- Needed: the top of a toy truck's cab, which also guides the upper end of the steering column.
- Datum: back of the cab x 0, centre line y 0, top edge of the cab sides z 0.
- Column: 9.9 mm, upright at x 30, y 0. It turns 25° each way and wants about 0.5 mm of play.
- Cab sides: inner faces at y ±52, top edges from x 0 to 58. From each, 5 mm dowels stand out 13 mm at x 14 and 44, z −5.
- Cab back: 10 mm thick, ends at z −10.
- Passengers' heads reach z −16. The steering knob turns above z +2.
- Load: a child's push on the knob presses the column forward against this part with about 120 N.
- Hands touch the top and the front edge. Indoor use.
- 5,000 a year.

This is a plain board with one bearing in it, so I keep it to what a saw, a drilling jig and a chamfer cutter can do: beech strip, 10 mm thick, cut to 58 x 104 mm with the grain running across the cab. It fills the space between the sides and ends flush with their tops.

The column runs directly in the wood, in a 10.4 mm bore. At 120 N the pressure is 120 / (9.9 x 10) = 1.2 MPa, which needs no bush. About 23 mm of wood stays in front of the bore, where the push goes.

Two dowel holes in each end, at mid-thickness, leave 2.5 mm of wood above and below. They are 14 mm deep, so the dowel's 13 mm does not bottom on trapped glue.

The top edges and the lower front edge have 1 mm chamfers, because hands meet them.

The part in OpenSCAD (millimetres):

```openscad
// Roof. Here z 0 is its underside, 10 mm below the top edge of the cab sides.

$fn = 96;

WIDTH = 124;
BOARD = 10;
INSIDE = WIDTH - 2 * BOARD;
EDGE = 1;  // chamfer on edges that a hand meets
GLUE_ROOM = 1;  // under the end of a glued dowel or shank
DOWEL_D = 5;
DOWEL_L = 20;
FACE_DEPTH = 7;  // dowel hole in the face of a board
END_DEPTH = DOWEL_L - FACE_DEPTH + GLUE_ROOM;  // its mate
ROOF_L = 58;
ROOF_DOWELS_X = [14, 44];
FRONT_X = 30;
BEARING_D = 10.4;
SIDES = [-1, 1];
EPS = 0.01;  // overlap of cutters

// Chamfered all round the top and along the underside at the far x end
module board() {
    hull() {
        translate([0, -INSIDE / 2, 0])
            cube([ROOF_L - EDGE, INSIDE, BOARD - EDGE]);
        translate([0, -INSIDE / 2, EDGE])
            cube([ROOF_L, INSIDE, BOARD - 2 * EDGE]);
        translate([EDGE, -INSIDE / 2 + EDGE, 0])
            cube([ROOF_L - 2 * EDGE, INSIDE - 2 * EDGE, BOARD]);
    }
}

// Blind holes are drawn without the drill's point
module dowel_holes() {
    for (s = SIDES, x = ROOF_DOWELS_X)
        translate([x, s * INSIDE / 2, BOARD / 2])
            rotate([s * 90, 0, 0])
                translate([0, 0, -EPS])
                    cylinder(d = DOWEL_D, h = END_DEPTH + EPS);
}

module roof() {
    difference() {
        board();
        translate([FRONT_X, 0, -EPS])
            cylinder(d = BEARING_D, h = BOARD + 2 * EPS);
        dowel_holes();
    }
}

roof();
```
